Left half of a sun tracker's weatherproof head. Datum: the tilt axis at the joint plane; x to the rear, y up, z outward.

- The other half meets it at z = 0 and has the same outer form.
- Tilt shaft: a 6002 bearing (32 × 9) with its inner face at z 63, located endways, and a 32 × 7 seal outside it. A hub turns at z 82.
- A Ø60 neck enters the underside at y −112. Its M4 screws are at x ±15, z 36; an instrument frame's are at x ±22, z 60.
- The drive sits on a face at z 69, with a Ø5 pivot at (−21, −44.5) and a Ø8 adjuster at (12.5, −44.5). It reaches x 37.5.
- Service opening: 57 × 36, centred at y −82, under a cover with M3 screws on 54 × 52.
- A yoke sweeps past 51 mm from the axis, and 48 mm at its lowest.
- Tilt stops on radius 29 take 520 N.
- IP66; 200 a year.

This is a deep shell with thick local seats, and 200 a year won't pay for a die. Sand casting in A356 suits it. One pattern can also make the other half, since only the machining differs.

The walls are 5 mm, the floor 6 mm, and the draft about 1°. The outside stands 46 mm from the axis, with a half-round top on the same centre. The yoke clears it by 5 mm, and by about 2 mm at its lowest. The drive, reaching 37.5 mm, still fits inside.

The bearing's boss and the pads are cast on the side wall, then milled. A shoulder and a circlip hold the bearing endways. Two hardened pins pressed into the wall form the tilt stops.

Five round channels run in from the side to 8 mm lugs at the joint. Short M4 screws close the shells there, outside the sealing cord, so they need no seals. Two 3 mm dowels line up the halves. A second groove, round the opening, seals the cover.

CAD program (CadQuery, mm):

```python
"""Left shell."""

import math
import cadquery as cq

AXIS_Z = 143  # elevation axis above the stand
ELEVATION_RANGE = (-5, 92)
PITCH = {3: 0.5, 4: 0.7, 5: 0.8, 6: 1, 8: 1.25}  # ISO coarse threads
LEAD_IN = 0.5
DRAFT = math.tan(math.radians(1.05))
CORD_GROOVE = (2, 1.15)  # wide, deep
B_ELEVATION = (15, 32, 9, 20.4)  # 6002
STOP_PIN = 5  # hardened, ISO 8734; 265 MPa when the drive stalls on it, 6.25 out from the wall
PRESS = 0.02  # the holes for dowels and stop pins are so much under size, and the pivot's so much over
NECK_SPIGOT = 60
NECK_SCREWS = [(x, y) for x in (-15, 15) for y in (-36, 36)]  # hexagon heads, which a spanner reaches over the base
HALF_DEPTH, HALF_WIDTH, UNDERSIDE_Z = 46, 81, 31
BEVEL = (14, 10)  # round the side face: wide, deep
WALL, FLOOR, CAST_R = 5, 6, 3
FLOOR_Y = UNDERSIDE_Z - AXIS_Z
CHANNEL_R, LUG, CHANNEL_WALL = 8, 8, 4
CHANNELS = [(0, 45.5), (45.5, -56), (-45.5, -56), (45, -111.5), (-45, -111.5)]
SHELL_SCREWS = [(0, 41.3), (41.3, -56), (-41.3, -56), (42, -108.5), (-42, -108.5)]
SHELL_DOWELS, DOWEL, DOWEL_DEEP = [(42.5, -51), (-42.5, -51)], (3, 8), 5
BOSS_D, BOSS_Z, BOSS_BORE, SEAT_Z = 41, 60.5, 26, 63
CLIP_SHELL = (33.7, 1.2, 1.3, 5.4, 3.2)  # DIN 472 32
CLIP_Z = SEAT_Z + B_ELEVATION[2]
PAD_D, PAD_Z, PAD_STOCK, PAD_FACE = 13, 69, 1.5, 16
WALL_STOP_R, WALL_STOP_DEEP = 29, 7
STOP_GAP = 1 + 2 * math.degrees(math.asin(STOP_PIN / 2 / WALL_STOP_R))  # a degree beyond the range
WALL_STOPS = [(WALL_STOP_R * math.cos(a), -WALL_STOP_R * math.sin(a)) for a in map(math.radians, (ELEVATION_RANGE[0] - STOP_GAP, ELEVATION_RANGE[1] + STOP_GAP))]
HATCH, HATCH_Y, HATCH_LAND = (57, 36, 8.5), -82, 3  # in the left side; the controller's plugs stand in it, and the controller passes it
COVER_PITCH = (54, 52)
COVER_TAPPED = 7
COVER_SCREWS = [(x * COVER_PITCH[0] / 2, HATCH_Y + y * COVER_PITCH[1] / 2) for y in (1, -1) for x in (1, -1)]
FIXING_Y = 44.5
PIVOT_AT, ECCENTRIC_AT = (-21, FIXING_Y), (12.5, FIXING_Y)
PIVOT_D = 5
ECCENTRIC_D = 8
STRAP_Y = 60
FRAME_BOLTS = (-22, 22)


def turned(points):
    """A solid of revolution about Z from a line of (diameter, z)."""
    return (
        cq.Workplane("XZ")
        .polyline([(d / 2, z) for d, z in points])
        .close()
        .revolve(360, (0, 0, 0), (0, 1, 0))
    )


def drill_point(d):
    return d / 2 / math.tan(math.radians(59))


def drilled_hole(d, depth):
    """A blind hole with the drill's point."""
    return turned([(0, 1), (d, 1), (d, -depth), (0, -depth - drill_point(d))])


def tapped_hole(d, depth):
    """A blind thread, drilled two pitches deeper than it is tapped."""
    core, drilled = d - PITCH[d], depth + 2 * PITCH[d]
    return turned([(0, 1), (d, 1), (d, -depth), (core, -depth), (core, -drilled), (0, -drilled - drill_point(core))])


def arch(half, floor, z):
    return (
        cq.Workplane("XY", origin=(0, 0, z))
        .moveTo(-half, 0)
        .lineTo(-half, floor)
        .lineTo(half, floor)
        .lineTo(half, 0)
        .threePointArc((0, half), (-half, 0))
        .close()
        .val()
    )


def room_section(z, grow=0.0):
    """The inside of a shell at z from the seam, or a line that runs beside it in the wall."""
    half = HALF_DEPTH - WALL - z * DRAFT + grow
    radius = CHANNEL_R + CHANNEL_WALL + z * DRAFT - grow
    channels = [
        cq.Face.makeFromWires(cq.Wire.makeCircle(radius, cq.Vector(x, y, z), cq.Vector(0, 0, 1)))
        for x, y in CHANNELS
    ]
    outline = cq.Face.makeFromWires(arch(half, FLOOR_Y + FLOOR + z * DRAFT - grow, z))
    face = outline.cut(*channels).clean().Faces()[0]
    return face.fillet2D(CAST_R + grow, [v for v in face.Vertices() if abs(v.Y) > 0.01]).outerWire()


PIVOT_PAD, ECCENTRIC_PAD = ((x, -y) for x, y in (PIVOT_AT, ECCENTRIC_AT))
PADS, CARRIER_PADS = [PIVOT_PAD, ECCENTRIC_PAD, *WALL_STOPS], [PIVOT_PAD, ECCENTRIC_PAD, WALL_STOPS[1]]
KNEE_Z, ROOM_Z = HALF_WIDTH - BEVEL[0], HALF_WIDTH - WALL


def shell_room(start=-1.0):
    """The core: the inside of a shell from z = start, less the bearing's boss and the pads."""
    half = HALF_DEPTH - KNEE_Z * DRAFT - WALL
    inside = cq.Solid.makeLoft([room_section(z, grow) for z, grow in ((start, 0), (ROOM_Z - 2, 0), (ROOM_Z, -2))], True)
    bevel = cq.Solid.makeLoft(
        [arch(h, 2 * FLOOR_Y, z) for z, h in ((start - 1, 2 * HALF_DEPTH), (KNEE_Z - 9, half + 5), (ROOM_Z + 1, half - 8.6))],
        True,
    )
    boss = turned([(0, BOSS_Z), (BOSS_D, BOSS_Z), (BOSS_D + 1, ROOM_Z - CAST_R), (BOSS_D + 1 + 2 * CAST_R, ROOM_Z), (0, ROOM_Z)])
    room = cq.Workplane(obj=inside).intersect(cq.Workplane(obj=bevel)).cut(boss)
    pads = [
        *[(x, y, PAD_Z - PAD_STOCK) for x, y in PADS],
        *[(0.75 * x, 0.75 * y, PAD_Z + 0.5) for x, y in WALL_STOPS],
        *[(x, y, PAD_Z + 1) for x, y in COVER_SCREWS[:2]],
    ]
    for spot in pads:
        room = room.cut(cq.Solid.makeCone(PAD_D / 2, PAD_D / 2 + 1.5, ROOM_Z - PAD_Z + PAD_STOCK + 1, cq.Vector(*spot)))
    return room


def shell_form():
    """The outside."""
    knee = HALF_DEPTH - KNEE_Z * DRAFT
    rows = ((0, HALF_DEPTH), (KNEE_Z, knee), (HALF_WIDTH, knee - BEVEL[1]))
    form = cq.Workplane(obj=cq.Solid.makeLoft([arch(h, FLOOR_Y, z) for z, h in rows], True))
    for x, y in CHANNELS:
        form = form.cut(cq.Solid.makeCone(CHANNEL_R, CHANNEL_R + HALF_WIDTH * DRAFT, HALF_WIDTH, cq.Vector(x, y, LUG)))
    return form


def shell_bore():
    """The left bearing is located."""
    d = B_ELEVATION[1]
    return turned([
        (0, BOSS_Z - 1), (BOSS_BORE, BOSS_Z - 1), (BOSS_BORE, SEAT_Z), (d, SEAT_Z),
        (d, HALF_WIDTH - LEAD_IN), (d + 2 * LEAD_IN, HALF_WIDTH), (0, HALF_WIDTH),
    ])


def hatch_block(depth, grow=0.0):
    wide, high, radius = HATCH
    return (
        cq.Workplane("XY", origin=(0, HATCH_Y, HALF_WIDTH))
        .rect(wide + 2 * grow, high + 2 * grow)
        .extrude(-depth)
        .edges("|Z")
        .fillet(radius + grow)
    )


FLOOR_SCREWS = [*[(x, y) for x, y in NECK_SCREWS if y > 0], *[(x, STRAP_Y) for x in FRAME_BOLTS]]

underside = cq.Workplane("XZ", origin=(0, FLOOR_Y, 0))
seam = cq.Workplane("XY")
side = cq.Workplane("XY", origin=(0, 0, HALF_WIDTH))

shell = (
    shell_form()
    .cut(shell_room())
    .cut(underside.circle(NECK_SPIGOT / 2).extrude(-(FLOOR + 2)))
    .cut(underside.pushPoints(FLOOR_SCREWS).circle(4 / 2).extrude(-(FLOOR + 3)))
    .cut(shell_bore())
    .cut(cq.Workplane("XY", origin=(0, 0, CLIP_Z)).circle(CLIP_SHELL[0] / 2).extrude(CLIP_SHELL[2]))
)

# groove of the sealing cord
cord_lines = [room_section(0, (WALL + CORD_GROOVE[0]) / 2), room_section(0, (WALL - CORD_GROOVE[0]) / 2)]
shell = shell.cut(cq.Workplane("XY").newObject(cord_lines).toPending().extrude(CORD_GROOVE[1]))

shell = shell.cut(
    cq.Workplane("XY", origin=(0, 0, PAD_Z)).pushPoints(CARRIER_PADS).circle(PAD_FACE / 2).extrude(-(PAD_STOCK + 0.1))
)
for x, y in SHELL_DOWELS:
    dowel_hole = drilled_hole(DOWEL[0] - PRESS, DOWEL_DEEP).rotate((0, 0, 0), (1, 0, 0), 180)
    shell = shell.cut(dowel_hole.translate((x, y, 0)))
shell = shell.cut(seam.pushPoints(SHELL_SCREWS).circle(4 / 2).extrude(LUG + 1))

for spot, d in ((PIVOT_PAD, PIVOT_D + PRESS), (ECCENTRIC_PAD, ECCENTRIC_D)):
    shell = shell.cut(side.pushPoints([spot]).circle(d / 2).extrude(-(HALF_WIDTH - PAD_Z + 1)))
for x, y in WALL_STOPS:
    shell = shell.cut(drilled_hole(STOP_PIN - PRESS, WALL_STOP_DEEP + 0.5).translate((x, y, HALF_WIDTH)))
for x, y in COVER_SCREWS:
    shell = shell.cut(tapped_hole(3, COVER_TAPPED).translate((x, y, HALF_WIDTH)))

shell = shell.cut(hatch_block(WALL + 1))
shell = shell.cut(
    hatch_block(CORD_GROOVE[1], HATCH_LAND + CORD_GROOVE[0] / 2)
    .cut(hatch_block(CORD_GROOVE[1], HATCH_LAND - CORD_GROOVE[0] / 2))
)

result = shell
```
